- Locates microplates on the deck of a dispensing robot; eight studs surround each of two places.
- Datum: thread axis at the deck's surface.
- The plate's vertical edge rests 3.5 mm from the axis, within the lowest 2 mm.
- Plates are lowered by hand and may arrive 1 mm off.
- Half of the studs also clamp the deck: they pass a 3.1 mm hole in 4 mm of deck, then enter an M3 thread from 4 to 8 mm deep, and must not come out below. The others enter an M3 thread 11 mm deep.
- Side load: 10 N.
- Salt solution and wiping with solvents.
- 960 a year.

One stud should serve both jobs, so its M3 shank is 7.5 mm long: it ends 0.5 mm short of the clamped thread's far side. At 960 a year it is a bar-turning job, and 303 stainless cuts well. It pits sooner than 304 in salt, so splashes should be wiped off.

The head is 7 mm in diameter, which puts its side 3.5 mm from the axis. The lowest 2 mm is cylindrical and locates the plate. Above that it tapers to 4.6 mm at a height of 6.5 mm, which catches a plate up to 1.2 mm off.

A broached 2.5 mm hex socket in the tip leaves the locating side smooth. Under the head a relief, 2.2 mm in diameter and 1.3 mm long, lets the shoulder seat flat. It is the thinnest section: even with no help from the shoulder, 10 N at 3.3 mm gives 32 MPa. A clamping stud is then loaded harder where its thread takes hold, 4 mm down: 10 N at 6 mm on the 2.39 mm core gives 45 MPa, still far below the 200 MPa or so at which 303 yields.

The part in CadQuery (millimetres):

```python
"""Stud."""

import math
import cadquery as cq

STUD_D = 7
STUD_H = 6.5
STUD_SHANK = 7.5


def turned(profile):
    """Revolves a profile of (radius, z) about the z axis."""
    return cq.Workplane("XZ").polyline(profile).close().revolve(360, (0, 0), (0, 1))


def hexagon(across_flats, z):
    corners_d = across_flats / math.cos(math.radians(30))
    return cq.Workplane("XY").workplane(offset=z[0]).polygon(6, corners_d).extrude(z[1] - z[0])


DRILL_POINT = math.tan(math.radians(20))


def threaded_end(d, length, relief):
    """The profile of a male thread under a shoulder at z = 0, with its relief (diameter, width) and its chamfer."""
    root = relief[0] / 2
    return [(root, 0), (root, -relief[1]), (d / 2, -relief[1]), (d / 2, d / 2 - root - length), (root, -length), (0, -length)]


STUD_TIP_D, STUD_LAND, STUD_THREAD, STUD_RELIEF = 4.6, 2, 3, (2.2, 1.3)
STUD_KEY, STUD_SOCKET, STUD_KEY_DEPTH, STUD_PILOT_DEPTH = 2.5, 2.54, 2.5, 3.5

stud = turned([(0, STUD_H), (STUD_TIP_D / 2, STUD_H), (STUD_D / 2, STUD_LAND), (STUD_D / 2, 0), *threaded_end(STUD_THREAD, STUD_SHANK, STUD_RELIEF)])
floor = STUD_H - STUD_PILOT_DEPTH
pilot = turned([(0, STUD_H), (STUD_KEY / 2, STUD_H), (STUD_KEY / 2, floor), (0, floor - STUD_KEY / 2 * DRILL_POINT)])
socket = hexagon(STUD_SOCKET, (STUD_H - STUD_KEY_DEPTH, STUD_H))

result = stud.cut(pilot).cut(socket)
```
